Design the upper bar of a frame that surrounds an eccentric disc and drives a toy bellows up and down. The disc is 32 mm across, 8 mm thick and 4 mm off centre, and runs against the bar's underside. Take the point of that underside directly over the shaft as datum. Two 3 mm ties, 47.2 mm long, stand 22.5 mm in front and behind; they enter this bar and a matching lower one equally and must hold the two 33.2 mm apart. A 3 mm push rod rises 1.5 mm behind the datum, with its foot 3 mm above the underside.

When the bellows is held, 12.5 N passes either way. A fixed rod limits the bar to 31 mm in front, and there is 15 mm of height. Yearly need: 3,000, for heated and damp rooms.

The gap depends on where the ties stop, so they stand on flat floors: (47.2 − 33.2) / 2 = 7 mm deep in each bar. The push rod's socket comes from above, also 7 mm deep. With its foot 3 mm over the underside, that makes the bar 10 mm high.

It is pine, 8 mm wide like the disc, sawn with the grain along its 52 mm. The length leaves about 2 mm of wood beyond each tie hole. A router drills the three sockets, because it can hold their depth and leave a flat floor.

Pulling down is the harder case, since the ties load the ends while the rod holds the middle. The moment is 12.5 × 45 / 4 = 141 N mm. With the socket's width taken out, the modulus is (8 − 3.1) × 10² / 6 = 82 mm³, so the stress is 1.7 N/mm². The sockets are 3.1 mm, for glue.

The model, in CadQuery:

```python
"""Cage top bar."""

import cadquery as cq

PIN_GLUE = 3.1
EDGE = 0.5  # tumbled edges
LEAD = 0.3  # lead-in on pins and holes
SHAFT_Y = 1.5
STRIP_W, STRIP_T = 10, 8  # the strip that levers and cage bars are cut from
CAGE_ROD_Y = 3
TIE_Y = 22.5
BAR_L = 52
CAGE_SOCKET = 7  # ties and rod stand on the flat floors of their sockets, which sets the gap and the bellows' height


def socket(body, face, points, d=PIN_GLUE, depth=None):
    """Holes with a lead-in, drilled one way from points on a flat face; through, if they have no depth."""
    return (
        body.faces(face)
        .workplane(origin=(0, 0, 0))
        .pushPoints(points)
        .cskHole(d, d + 2 * LEAD, 90, depth)
    )


rod = True

bar = cq.Workplane("XY").box(STRIP_T, BAR_L, STRIP_W, centered=(True, True, False)).edges().fillet(EDGE)
bar = socket(bar, "<Z" if rod else ">Z", [(0, -TIE_Y), (0, TIE_Y)], depth=CAGE_SOCKET)
if rod:
    bar = socket(bar, ">Z", [(0, CAGE_ROD_Y - SHAFT_Y)], depth=CAGE_SOCKET)

result = bar
```
